- A 4 mm cable rises on the axis of an exoskeleton's shoulder joint, from a slip ring. It has to turn with the housing round it, so that the ring turns and the cable doesn't twist. This part holds it.
- Datum: the joint's axis, and the top face of an encoder board that turns with the housing.
- Board: x ±10, y ±27, 1.6 thick. An M3 post holds it at (0, -23). A socket stands on it at x 4 to 10, y 4 to 12.
- The cable comes up through the middle, bends at a radius of 12.5 and runs level along +x, 6.4 above the board.
- The cover's inside is 10 above the board.
- Load: the slip ring's slight drag, and tugs at assembly.
- The cable already has its plug on when it is laid in.
- 300 a year.

The cable can't be threaded, so the jaws are open on top: a 3.8 mm round seat with a 3 mm mouth that it is pressed through. They start at x 12.5, where the bend ends, and are 5.5 long, so the cable is held straight and the bend stays free. A 4 mm seat wouldn't pinch a 4 mm cable, and a tug would slide it through to the slip ring; at 3.8 the seat squeezes it by 0.2.

The only fixing is the board's own post. On one screw the clamp would swing round with the cable, so a lip reaches down beside the board, 0.2 from its edge, and stops that one way. The other way this lip moves off the edge and only the screw's friction would hold, yet the joint turns both ways. So the foot reaches on to y -29.2 along its whole length and turns down there by 1.6, as a second lip 2 thick and 0.2 from the board's end. That leaves about 3 degrees of play, or 5.5 if the clamp also shifts by the 0.2 that its hole leaves round the screw. The arm with the first lip runs outside the board, from the screw to the jaws, and keeps off the socket.

The foot is 2 mm thick. The jaws end 8.4 above the board, under the cover.

The load is tiny and the shape awkward to mill, so it is printed in PETG. It stands on its end, so that the layers run round the jaws; they then take the push without splitting. They hardly spring open: 0.5 a side would strain jaws 2.1 thick and 3.5 high by some 13%, and PETG yields at about 4%. It is mostly the soft cable that gives.

The model, in CadQuery:

```python
"""Lead clamp. Holds the slip ring's cable above the encoder board and turns it with the housing. Its two lips lie beside the board's edge and end, and stop its swing both ways.
The joint's axis is z; the board's top face lies at z = 62.6 (ENCODER_TOP), not at 0."""

import cadquery as cq

CLEAR = {3: 3.4, 4: 4.5, 5: 5.5}  # ISO 273 clearance holes
WALL = 2
BOARD_T = 1.6
ARM_CABLE = 4
LEAD_SEAT = ARM_CABLE - 0.2  # pinches the cable
CABLE_BEND = 12.5
HOUSING_TOP = 41
ENCODER_POSTS, ENCODER_POST = [(0, -23), (0, 23)], 20
ENCODER_TOP, LEAD_CREST, LEAD_CLAMP_X = HOUSING_TOP + ENCODER_POST + BOARD_T, 69, (CABLE_BEND, 18)


def block(x0, x1, y0, y1, z0, z1):
    return cq.Workplane("XY", origin=(x0, y0, z0)).box(x1 - x0, y1 - y0, z1 - z0, centered=False)


(_, y), (start, end) = ENCODER_POSTS[0], LEAD_CLAMP_X
tail = y - 4.2 - WALL  # the board ends 4 from the post, and the second lip keeps 0.2 off it

seat = (
    cq.Workplane("YZ", origin=(start, 0, LEAD_CREST))
    .circle(LEAD_SEAT / 2)
    .extrude(end - start)
    .union(block(start, end, -1.5, 1.5, LEAD_CREST, LEAD_CREST + 2))
)
screw = cq.Workplane("XY", origin=(0, 0, ENCODER_TOP)).pushPoints(ENCODER_POSTS[:1]).circle(CLEAR[3] / 2).extrude(WALL)

clamp = (
    block(-4, end, tail, y + 4, ENCODER_TOP, ENCODER_TOP + WALL)
    .union(block(10.2, end, tail, 4, ENCODER_TOP - BOARD_T, ENCODER_TOP + WALL))
    .union(block(-4, end, tail, tail + WALL, ENCODER_TOP - BOARD_T, ENCODER_TOP + WALL))  # second lip
    .union(block(start, end, -4, 4, ENCODER_TOP, LEAD_CREST + 2))
    .cut(seat)
    .cut(screw)
)

result = clamp
```
